Five stiff solid leads come down from a motor through an aluminium bulkhead and must all enter a circuit board at once, when it is pushed up blind from below; this piece lines them up and closes the bulkhead's holes. From the shaft axis, three phase leads stand at x = -7.8, 0 and 7.8, y = -12.6 mm, in 4.2 mm holes, and two thermistor leads at x = 14.2, y = -4.25 and -6.95 mm share a 6 mm hole centred between them. All are solid wire in PTFE, AWG22 (0.64 mm bare) for the phases and AWG26 (0.40 mm bare) for the thermistor, whose bead hangs into its hole to 0.6 mm above the bulkhead's underside. The board lies 5.4 mm below the bulkhead, with holes of 1.5 mm for the phases and 1.1 mm for the others, and a gear 9.9 mm across turns at x = 8.25, y = 0, from 1.3 to 3.3 mm below the bulkhead. It gets hot near the winding, and 5,000 are needed a year.

The piece touches live leads next to a hot winding, so it must insulate and keep its shape. Glass-filled PBT does both, and moulding forms all five funnels in one shot.

Each funnel is wide above, 3.1 or 2.2 mm, so that the leads find their own way in. It narrows to 1.3 or 1.0 mm over a 0.6 mm land. Both are smaller than the board's holes, so a lead leaves its funnel already in line. The nozzles end 3.4 mm below the bulkhead, which leaves only 2 mm of free wire above the board.

A web 0.8 mm thick joins the nozzles and passes 0.5 mm above the gear. Low spigots, 4.1 and 5.9 mm across, plug the bulkhead's holes and place the guide while it is bonded. The nozzles taper by 13°, which stiffens their roots and frees them from the mould.

CAD program (build123d, mm):

```python
"""Lead guide. Plugs the bulkhead's holes, and holds the stiff leads in line with their holes in the board."""

from build123d import *

PHASE_PITCH, PHASE_Y = 7.8, -12.6
PHASE_LEADS = [(k * PHASE_PITCH, PHASE_Y) for k in (1, 0, -1)]
SENSOR_AT = (14.2, -5.6)
SENSOR_PITCH = 2.7
SENSOR_LEADS = [(SENSOR_AT[0], SENSOR_AT[1] + side * SENSOR_PITCH / 2) for side in (1, -1)]
LEAD_HOLE_D, SENSOR_HOLE_D = 4.2, 6
GUIDE_W, GUIDE_END_D, GUIDE_WALL, GUIDE_DROP, GUIDE_LAND = 5.4, 7, 0.8, 3.4, 0.6
GUIDE_SPIGOT, GUIDE_PLAY, GUIDE_TAPER = 0.4, 0.1, 13
PHASE_FUNNEL, SENSOR_FUNNEL = (3.1, 1.3), (2.2, 1)  # mouth and bore
UP = (Align.CENTER, Align.CENTER, Align.MIN)


def from_above(spots, z):
    return [Pos(x, y, z) for x, y in spots]


def lead_funnels():
    """The ways of the five leads through their guide."""
    with BuildPart() as funnels:
        for spots, (mouth, bore) in ((PHASE_LEADS, PHASE_FUNNEL), (SENSOR_LEADS, SENSOR_FUNNEL)):
            with Locations(*from_above(spots, -GUIDE_DROP)):
                Cylinder(bore / 2, GUIDE_LAND, align=UP)
            with Locations(*from_above(spots, GUIDE_LAND - GUIDE_DROP)):
                Cone(bore / 2, mouth / 2, GUIDE_DROP + GUIDE_SPIGOT - GUIDE_LAND, align=UP)
    return funnels.part


with BuildPart() as guide:
    with BuildSketch():
        for start, end in ((PHASE_LEADS[-1], PHASE_LEADS[0]), (PHASE_LEADS[0], SENSOR_AT)):
            SlotCenterPoint((Vector(start) + Vector(end)) / 2, end, GUIDE_W)
        with Locations(SENSOR_AT):
            Circle(GUIDE_END_D / 2)
    extrude(amount=-GUIDE_WALL)
    for spots, size in ((PHASE_LEADS, LEAD_HOLE_D), ([SENSOR_AT], SENSOR_HOLE_D)):
        with Locations(*spots):
            Cylinder((size - GUIDE_PLAY) / 2, GUIDE_SPIGOT, align=UP)
    with BuildSketch(Plane.XY.offset(-GUIDE_DROP)):
        with Locations(*PHASE_LEADS):
            Circle(PHASE_FUNNEL[1] / 2 + GUIDE_WALL)
        with Locations(SENSOR_AT):
            SlotCenterToCenter(SENSOR_PITCH, SENSOR_FUNNEL[1] + 2 * GUIDE_WALL, rotation=90)
    extrude(amount=GUIDE_DROP - GUIDE_WALL, taper=-GUIDE_TAPER)
    add(lead_funnels(), mode=Mode.SUBTRACT)

result = guide.part
```
